Upper-arm length on a worn arm frame is set by two rods that slide in tubes, and each must be locked by hand tools against about 290 N along the rod. The tube's top 10 mm is a neck 9.95 mm across with a wall of only 1 mm and a 3.1 mm cross hole 5 mm below its end; below the neck the tube is 12 mm across. The 7.94 mm rod inside has a flat 3 mm from its axis, facing the hole, on which an M3 screw is to press. Four are needed a year, for indoor use.

A 1 mm wall cannot hold an M3 thread: that is two turns. The collar adds the missing metal just where the screw passes. It is 16 mm across on a 10 mm bore, so the thread runs through 3 mm, or six turns.

Tightened to 1 N m, the screw presses about 1 / (0.2 × 0.003) = 1,700 N on the rod's flat. With friction of 0.15 at the screw's tip and at the far wall, that holds some 500 N, against 290 N asked.

The length is 10 mm, the whole neck, which gives the glue its full area and puts the thread at mid-length over the cross hole. The 0.05 mm difference in diameter is the glue gap. All rims are chamfered, as the collar lies near the wearer's sleeve. It is turned from 6061-T6 bar and tapped on one side only.

The model, in CadQuery:

```python
"""Adjusting collar."""

import cadquery as cq

LEAD_IN = 0.3
POST_NECK_D = 10
POST_COLLAR = (16, 10)


def collar(bore, outside, length):
    return (
        cq.Workplane("XY")
        .circle(outside / 2)
        .circle(bore / 2)
        .extrude(length)
        .edges("%CIRCLE")
        .chamfer(LEAD_IN)
    )


outside, length = POST_COLLAR
size = 3
tap = (
    cq.Workplane("YZ", origin=(-outside / 2, 0, length / 2))
    .circle(size / 2)
    .extrude(outside / 2)
)

result = collar(POST_NECK_D, outside, length).cut(tap)
```
